Fixed in a gear 8 or 10 mm from its centre, this pin turns the gear into a crank for a toy's jaw or tail, at up to 100 rpm, dry. Taking the gear's mounting plane as zero, the gear begins at +0.2 mm and its hole is 4.0 mm wide from 2.1 to 7.3 mm and 4.3 mm wide from there to the gear's far side at 9.2 mm; on the other side the pin slides either on a jaw lever, which it touches only on two narrow rims 0.7 to 1.7 and 9.5 to 10.5 mm below zero, or in a 10.1 mm wide fork whose walls run from 1.2 to 11.2 mm below zero and have 8.4 mm holes at mid-height. Under the fork lies a fixed gear, its face 11.4 mm below zero. A motor that stalls at mid-stroke puts 28 N on it, centred 5.6 mm below zero; children fit it by hand, and the yearly need is 80,000.

Since lever and fork offer only their rims, the pin is a spool: two flanges do the bearing and the waist between them stays clear.

- **Flanges:** 9.6 mm across, which leaves 0.5 mm in the fork. The upper one reaches 3.2 mm below zero and the lower one lies from 9 to 11 mm, so each covers a rim of both partners.
- **Stud:** 4.03 mm, slit at its end, with a 4.2 mm bead that snaps behind the narrow part of the gear's hole.
- **Strength:** the load bends the stud where the hole takes hold, 7.7 mm away: 28 x 7.7 / 6.4 mm³ = 34 MPa. The stud's small bore therefore stops above this point and leaves it solid.
- **Material and mould:** acetal slides dry and lets the slit stud spring. The mould parts lengthwise, because waist and bead are undercuts along the axis. A side core hollows each end, and the gate lies on the free end, which touches nothing. It passes the fixed gear with 0.4 mm to spare, so the gate is trimmed to stand no more than 0.2 mm proud.

The part in FreeCAD (millimetres):

```python
"""Crank pin."""

import FreeCAD as App
import Part
from FreeCAD import Vector

PITCH = 10
HOLE_D = 7.6
GRIP = 0.09
RAMP = 0.2
BEAD_BACK = 1
PLAY = 0.2  # running clearance, and the room left in a stack of mouldings
PEG_D = HOLE_D + GRIP
LEAD_IN = 0.4
STUD_HOLE_D, STUD_L, STUD_GRIP = 4, 9, 0.03
STUD_SLOT = (1, 4)  # width and depth: the stud's bead springs through a gear's boss
STUD_BEAD_D = 4.2
CRANK_PIN_L, CRANK_FLANGE_D, CRANK_FLANGES = 11.2, 9.6, (3.4, 2)  # the flange at the gear, and the one at the end
GEAR_BACK = PLAY
MEDIUM_FACE = 9.2  # thinner than a rod, so that it turns freely between two levels
MEDIUM_WAIST = (GEAR_BACK + MEDIUM_FACE) / 2
GEAR_LAND = 2.6  # a gear's bores grip this far each way from the middle; their ends are wider, for the beads of pins and axles


def turned(profile):
    """A body of revolution about z from (radius, z) points."""
    points = [Vector(r, 0, z) for r, z in profile]
    face = Part.Face(Part.makePolygon(points + points[:1]))
    return face.revolve(Vector(0, 0, 0), Vector(0, 0, 1), 360)


STUD_BORE = [(1, GEAR_BACK + STUD_L), (0.9, GEAR_BACK + 3), (0, GEAR_BACK + 3)]


def with_stud(profile):
    """A pin of the given profile, with the thin, slit stud for a gear's pin hole on top."""
    r, tip = (STUD_HOLE_D + STUD_GRIP) / 2, GEAR_BACK + STUD_L
    catch, crest = MEDIUM_WAIST + GEAR_LAND + 0.05, STUD_BEAD_D / 2
    stud = [(r, GEAR_BACK), (r, catch), (crest, catch + RAMP), (crest, tip - BEAD_BACK), (r - LEAD_IN / 2, tip)]
    body = turned([*profile, *stud, *STUD_BORE])
    width, depth = STUD_SLOT
    slot = Part.makeBox(width, PITCH, 2 * depth, Vector(-width / 2, -PITCH / 2, tip - depth))
    return body.cut(slot)


def make_crank_pin():
    """A spool below z = 0, whose flanges bear on the two rims of a rod, with a stud for the gear above."""
    r, flange, end = PEG_D / 2, CRANK_FLANGE_D / 2, GEAR_BACK - CRANK_PIN_L
    upper, lower = GEAR_BACK - CRANK_FLANGES[0], end + CRANK_FLANGES[1]
    return with_stud([(0, -1.4), (2.1, -1.4), (2.3, end), (flange - 0.2, end), (flange, end + 0.2), (flange, lower), (r, lower + 0.2),
                      (r, upper - 0.2), (flange, upper), (flange, GEAR_BACK - 0.2), (flange - 0.2, GEAR_BACK)])


result = make_crank_pin()
Part.show(result)
```
